This part is the base of a small quadcopter and its bumper. Datum: centre of the four rotors, z = 0 at the part's underside.

- Propellers: 40 mm, axes at (±26.5, ±26.5), tips at about z 7. A flat wall must never reach them.
- Flight board: 32 mm square, turned 45 degrees, underside at z 13. It stands on sleeves at (±18.03, 0) and (0, ±18.03): 4.4 mm collars resting at z 11.6, spigots 3 x 1 mm. M2 screws pass through; the side heads bear at z 4.6.
- Orientation: the board has a 3.2 mm notch at (-5.16, 17.47). The motor frame above, underside at z 18.2, has a 2.7 mm seat there.
- From below, at (0, ±18.03): 4.4 x 0.4 mm collars, then 3 mm sleeves up to z 2.
- A 10 x 1 mm strap passes down at y = ±10.5.
- Two 1.8 mm battery leads leave rearward (+y) on the centre line.
- The board's rear edges need air.

Bumps: 30 N on the rim, head-on or diagonal. 50 a year.

Rings, posts and floor are one PETG print, floor on the bed, so a 30 N knock runs along the layers.

Each ring has a 45.2 mm bore, in plan 2.6 mm outside the tips, and a 54.2 mm lip, which holds a wall 7.1 mm off them. The wall is hollow outside and flares inside to a rim at 6.6 mm. Concave waists join the rings.

From each waist a 1.6 mm web with a foot flange runs to a 7 mm post, 11.6 mm high. Diamond walls, 1.6 mm thick, tie the posts together. The two rear walls have three vents each for the board.

The post tops have 3.3 mm seats for the spigots; the side posts are bored 4.2 mm for the screw heads. A 2.4 mm pin passes the board's notch and enters the frame by 1.4 mm, so both fit one way only.

The 1.2 mm floor has two strap slots. An eye in the rear web takes a tie, and a fork on the rear waist keeps the leads central.

The model, in CadQuery:

```python
"""Guard."""

import math
import cadquery as cq

MOTOR_XY = 26.5  # 75 mm wheelbase
STACK = 25.5  # standard 25.5 x 25.5 M2 pattern of flight boards and video units
POST_AT = STACK / math.sqrt(2)  # the flight board lies turned by 45 degrees
M2_CLEAR = 2.3
LEAD_IN = 0.3
PLAY, RELIEF = 0.3, 0.2  # across a pilot in its printed seat, and under its end
BORE_R, FOOT_R, MOUTH_R, LIP_R = 22.6, 24.5, 25, 27.1
RING_H, THROAT_H, FOOT_H, LIP_T, HOLLOW_R, INLET_R = 6.6, 2.8, 0.6, 1, 9, 12
WAIST_R = 5
WEB_T, FLANGE_T, FLANGE_ROOT_W, WEB_FILLET, FLANGE_BLEND = 1.6, 1.6, 6.6, 1.4, 12
POST_D, POST_H, POST_EDGE, WALL_H, WALL_FOOT = 7, 11.6, 0.8, 10, 0.8
FLOOR_T = 1.2
VENTS, VENT_PITCH, VENT_W, VENT_Z = 3, 4.8, 3.2, (2.8, 8.4)  # in each rear wall
HEAD_BORE_D, HEAD_BORE_H = 4.2, 4.6  # in the side posts
EYE_Y, EYE_Z, EYE_D = 31, 6, 2.4  # in the rear web, for the tie of the battery lead
FORK_ANGLE, PRONG_ARC, FORK_H = 24, 26, 4.4  # on the rear waist, for the same lead
KEY_D, KEY_AT, KEY_IN = 2.4, -8.7, 1.4  # along the flight board's rear right edge, and its depth in the frame
WAIST_AT = MOTOR_XY + math.sqrt((LIP_R + WAIST_R) ** 2 - MOTOR_XY**2)
WAIST_ANGLE = math.degrees(math.asin(MOTOR_XY / (LIP_R + WAIST_R)))
PACK_W = 20
STRAP_W = 10
STRAP_T = 1
BOARD_W = 32
BOARD_T = 1.2
GROMMET_FLANGE = 1
SLEEVE_D = 3
COLLAR_D, COLLAR_T, SPIGOT = 4.4, 0.4, 1
SLEEVE_L = COLLAR_T + GROMMET_FLANGE + BOARD_T / 2  # two meet in each grommet
KEY = ((-KEY_AT - BOARD_W / 2) / math.sqrt(2), (BOARD_W / 2 - KEY_AT) / math.sqrt(2))  # in the craft's x and y
FRAME_Z = 18.2
POSTS = [(POST_AT, 0), (0, POST_AT), (-POST_AT, 0), (0, -POST_AT)]
SIDE_POSTS, END_POSTS = POSTS[0::2], POSTS[1::2]


def polar(r, angle):
    return r * math.cos(math.radians(angle)), r * math.sin(math.radians(angle))


def lead_in(bore):
    """The chamfer at the mouth of a hole that runs up from z = 0."""
    return cq.Workplane(obj=cq.Solid.makeCone(bore / 2 + LEAD_IN, bore / 2, LEAD_IN))


def seat(pilot, depth):
    """The seat of a pilot, with its lead-in; it runs up from z = 0."""
    return cq.Workplane().circle((pilot + PLAY) / 2).extrude(depth).union(lead_in(pilot + PLAY))


def duct_section(plane):
    """The ring's wall about a rotor axis: a straight throat, a flared inlet, a flat rim, a hollow outside."""
    return (
        cq.Workplane(plane)
        .moveTo(BORE_R, THROAT_H)
        .lineTo(BORE_R, 0)
        .lineTo(FOOT_R, 0)
        .lineTo(FOOT_R, FOOT_H)
        .radiusArc((LIP_R, RING_H - LIP_T), HOLLOW_R)
        .lineTo(LIP_R, RING_H)
        .lineTo(MOUTH_R, RING_H)
        .radiusArc((BORE_R, THROAT_H), -INLET_R)
        .close()
    )


def in_ring(angle):
    return cq.Vector(MOTOR_XY, MOTOR_XY) + cq.Vector(*polar(BORE_R + 0.2, -angle))


section_plane = cq.Plane(
    origin=(MOTOR_XY, MOTOR_XY, 0),
    xDir=(*polar(1, -WAIST_ANGLE), 0),
    normal=(*polar(1, -WAIST_ANGLE - 90), 0),
)
root, knee, tip = cq.Vector(POST_AT, FLANGE_ROOT_W / 2 - 0.4), in_ring(WAIST_ANGLE), in_ring(WAIST_ANGLE - FLANGE_BLEND)
bend = root + (knee - root) * 0.7
web_end, web_top = WAIST_AT - WAIST_R - 1.2, POST_H - POST_EDGE - 0.2

ring = duct_section(section_plane).revolve(90 + 2 * WAIST_ANGLE, (0, 0, 0), (0, 1, 0))
waist = duct_section(section_plane).revolve(2 * WAIST_ANGLE, (LIP_R + WAIST_R, 0, 0), (LIP_R + WAIST_R, 1, 0))

# web, rising from the waist to the post
web = (
    cq.Workplane("XZ")
    .polyline([
        (POST_AT, 0),
        (web_end - 2.2, 0),
        (web_end - 1.4, RING_H / 2),
        (web_end, RING_H),
        (POST_AT + POST_D / 2, web_top),
        (POST_AT, web_top),
    ])
    .close()
    .extrude(WEB_T / 2, both=True)
)

# its foot flange, which widens and sweeps into the rings
flange = (
    cq.Workplane()
    .moveTo(root.x, root.y)
    .lineTo(bend.x, bend.y)
    .tangentArcPoint((tip.x, tip.y), relative=False)
    .lineTo(tip.x + 0.6, tip.y - 0.4)
    .lineTo(knee.x + 0.4, knee.y - 0.6)
    .lineTo(knee.x, 0)
    .lineTo(POST_AT, 0)
    .close()
    .extrude(FLANGE_T)
    .mirror("XZ", union=True)
    .cut(cq.Workplane().moveTo(WAIST_AT, 0).circle(WAIST_R + LIP_R - BORE_R - 1).extrude(FLANGE_T))
)

# blend between web and flange
blend = (
    cq.Workplane("YZ")
    .workplane(offset=POST_AT)
    .moveTo(-WEB_T / 2 - WEB_FILLET, FLANGE_T)
    .lineTo(WEB_T / 2 + WEB_FILLET, FLANGE_T)
    .radiusArc((WEB_T / 2, FLANGE_T + WEB_FILLET), WEB_FILLET)
    .lineTo(-WEB_T / 2, FLANGE_T + WEB_FILLET)
    .radiusArc((-WEB_T / 2 - WEB_FILLET, FLANGE_T), WEB_FILLET)
    .close()
    .extrude(web_end - 2 - POST_AT)
)

# wall from post to post, coved into its foot
wall = (
    cq.Workplane(cq.Plane(origin=(STACK / 2 / math.sqrt(2), STACK / 2 / math.sqrt(2), 0), xDir=(1, 1, 0), normal=(1, -1, 0)))
    .moveTo(-WEB_T / 2, 0)
    .lineTo(WEB_T / 2 + WALL_FOOT, 0)
    .lineTo(WEB_T / 2 + WALL_FOOT, FLANGE_T)
    .radiusArc((WEB_T / 2, FLANGE_T + WALL_FOOT), WALL_FOOT)
    .lineTo(WEB_T / 2, WALL_H)
    .lineTo(-WEB_T / 2, WALL_H)
    .close()
    .extrude(STACK / 2, both=True)
)
quarter = ring.union(waist).union(web).union(flange).union(blend).union(wall)

post = cq.Workplane().circle(POST_D / 2).extrude(POST_H).faces(">Z").edges().fillet(POST_EDGE)

# passes the flight board's notch and enters the frame, so that both fit one way only
key = cq.Workplane().circle(KEY_D / 2).extrude(FRAME_Z + KEY_IN).faces(">Z").edges().chamfer(LEAD_IN)

prong = (
    cq.Workplane("XZ")
    .moveTo(WAIST_R + 0.1, RING_H)
    .rect(LIP_R - MOUTH_R - 0.2, FORK_H, centered=False)
    .revolve(PRONG_ARC, (0, 0, 0), (0, 1, 0))
    .faces(">Z")
    .edges()
    .chamfer(2 * LEAD_IN)
)

guard = quarter
for angle in (90, 180, 270):
    guard = guard.union(quarter.rotate((0, 0, 0), (0, 0, 1), angle))

# floor, with the strap's slots
guard = guard.union(
    cq.Workplane()
    .polygon(4, 2 * POST_AT)
    .rarray(1, PACK_W + STRAP_T, 1, 2)
    .rect(STRAP_W + 2 * PLAY, STRAP_T + 2 * PLAY)
    .extrude(FLOOR_T)
)
for x, y in POSTS:
    guard = guard.union(post.translate((x, y, 0)))
guard = guard.union(key.translate((*KEY, 0)))

# rib from the key to the rear post
rib_x, rib_y = -KEY[0], POST_AT - KEY[1]
guard = guard.union(
    cq.Workplane()
    .moveTo(KEY[0] / 2, (KEY[1] + POST_AT) / 2)
    .slot2D(math.hypot(rib_x, rib_y) + WEB_T, WEB_T, math.degrees(math.atan2(rib_y, rib_x)))
    .extrude(web_top)
)

# fork that keeps the battery lead on the centre line
for start in (FORK_ANGLE, -FORK_ANGLE - PRONG_ARC):
    guard = guard.union(prong.rotate((0, 0, 0), (0, 0, 1), start - 90).translate((0, WAIST_AT, 0)))

guard = guard.cut(cq.Workplane().pushPoints(POSTS).circle(M2_CLEAR / 2).extrude(POST_H))

# for the sleeves of the flight board
top_seat = seat(SLEEVE_D, SPIGOT + RELIEF).rotate((0, 0, 0), (1, 0, 0), 180)
for x, y in POSTS:
    guard = guard.cut(top_seat.translate((x, y, POST_H)))

head_bore = cq.Workplane().circle(HEAD_BORE_D / 2).extrude(HEAD_BORE_H).union(lead_in(HEAD_BORE_D))
for x, y in SIDE_POSTS:
    guard = guard.cut(head_bore.translate((x, y, 0)))

# for the sleeves that locate the cradle
collar_seat = cq.Workplane().circle((COLLAR_D + PLAY) / 2).extrude(COLLAR_T)
sleeve_seat = seat(SLEEVE_D, SLEEVE_L - COLLAR_T + RELIEF)
for x, y in END_POSTS:
    guard = guard.cut(collar_seat.translate((x, y, 0))).cut(sleeve_seat.translate((x, y, COLLAR_T)))

# the propellers' wash enters here, passes the power transistors and leaves over the wall
for s in (-1, 1):
    vent_plane = cq.Plane(
        origin=(*polar(STACK / 2, 90 + 45 * s), sum(VENT_Z) / 2),
        xDir=(1, s, 0),
        normal=(-s, 1, 0),
    )
    guard = guard.cut(
        cq.Workplane(vent_plane)
        .rarray(VENT_PITCH, 1, VENTS, 1)
        .slot2D(VENT_Z[1] - VENT_Z[0], VENT_W, 90)
        .extrude(WEB_T, both=True)
    )

guard = guard.cut(cq.Workplane("YZ").moveTo(EYE_Y, EYE_Z).circle(EYE_D / 2).extrude(WEB_T, both=True))

result = guard
```
